The front panel of a kiosk stands proud of the lower body like an apron. We need the piece that closes the gap behind its edge, along both sides and the bottom. 120 a year.

Datum: the panel's rear face, its centreline and its bottom edge.
- The panel's edge runs 672 mm either side of the centre, with 90 mm corner radii, up to 442, where the lower body ends.
- The lower body's skin is 28.5 mm behind the panel. Both are 1.5 mm steel, and the piece joins them.
- A light strip, 5 mm thick, wraps round the outside of the piece, from 6.5 to 27.5 mm behind the panel. It must stay hidden behind the panel's edge from the front.
- Rain-wet hands and spilt coffee send drips down behind the panel, off the lower edges of two sliding shutters centred at 435 mm either side of the centre. Each edge is 210 mm wide and hangs 17.5 to 21.5 mm behind the panel. The shutters open downward, which brings that edge to 179 mm above the panel's bottom edge. The drips have to get out at the bottom.

The kiosk stands indoors.

One continuous band leaves no joints for coffee to creep into. It is a 28.5 mm wide strip of 1.5 mm DC01, laser-cut flat and rolled at its two lower corners into a wide U, so it needs no press tool. It is welded to both skins and powder-coated with them.

The light decides where it runs. I set the band's outer face 8 mm inside the panel's edge: 5 mm for the strip and 3 mm by which the panel hides it. The corner radius shrinks by the same amount, from 90 to 82 mm, so the glow is even all the way round.

For the drips, the bottom run has two notches in its front edge, 240 mm long, centred at 435 mm either side. They are 6 mm deep, which ends them 0.5 mm short of the light strip. Water running down the panel's rear face there drops straight through.

Notches alone would miss the shutters' own drips: they fall 11.5 to 15.5 mm behind them, over a width of 210 mm, and would stand on the level run. So a 230 mm long strip of 1.5 mm DC01 slopes forward and down at 45° from the lower body's skin into each notch. It reaches 10 mm past the shutter's edge at either end, and the notch 5 mm past the strip. The strip's lower edge hangs through the notch to 2 mm below the band, so the drips fall off 3.5 mm in front of the light and don't creep along to it. Between strip and panel 2 mm stay free for the water on the panel's rear face. The strip's top is 33 mm above the panel's bottom edge, well clear of the open shutter at 179 mm.

Each strip is tacked to the notch's edge from behind, before the band goes on to the lower body. Its top edge is then welded to the skin along its whole length, before the panel goes on, so no coffee gets behind it.

The model, in CadQuery:

```python
"""Apron rim. Origin on the floor, 210 below the panel's bottom edge, on the centreline and in the panel's front face; the panel's rear face is at y = 1.5, and +y points back."""

import math
import cadquery as cq

SKIN = 1.5
LOW_FRONT = 30
STEP = 652
APRON_HALF, APRON_Z, APRON_R, RIM_INSET = 672, 210, 90, 8
HATCH_X = 435
LIP_Y, LIP_Z = 4.5, 216  # lower edge of the sloping strips, from which the drips fall


def apron(inset):
    """The apron's full outline, drawn smaller by inset, from the panel's rear face to LOW_FRONT."""
    x, z, r = APRON_HALF - inset, APRON_Z + inset, APRON_R - inset
    return (
        cq.Workplane("XZ", origin=(0, SKIN, 0))
        .moveTo(-x, STEP)
        .lineTo(-x, z + r)
        .tangentArcPoint((-x + r, z), relative=False)
        .lineTo(x - r, z)
        .tangentArcPoint((x, z + r), relative=False)
        .lineTo(x, STEP)
        .close()
        .extrude(SKIN - LOW_FRONT)
    )


rim = apron(RIM_INSET).cut(apron(RIM_INSET + SKIN))

# notches that drain the panel's rear face and the strips
notches = (
    cq.Workplane("XY")
    .pushPoints([(-HATCH_X, 0), (HATCH_X, 0)])
    .rect(240, 15)
    .extrude(STEP)
    .edges("|Z")
    .fillet(2)
)
rim = rim.cut(notches)

# strips that lead the shutters' drips into the notches, sunk 0.5 into the notch's edge, where the tacks melt it
run = LOW_FRONT - LIP_Y
d = SKIN / math.sqrt(2)
for x in (-HATCH_X, HATCH_X):
    strip = (
        cq.Workplane("YZ", origin=(x - 115, 0, 0))
        .polyline([
            (LIP_Y, LIP_Z),
            (LOW_FRONT, LIP_Z + run),
            (LOW_FRONT - d, LIP_Z + run + d),
            (LIP_Y - d, LIP_Z + d),
        ])
        .close()
        .extrude(230)
    )
    rim = rim.union(strip)

result = rim
```
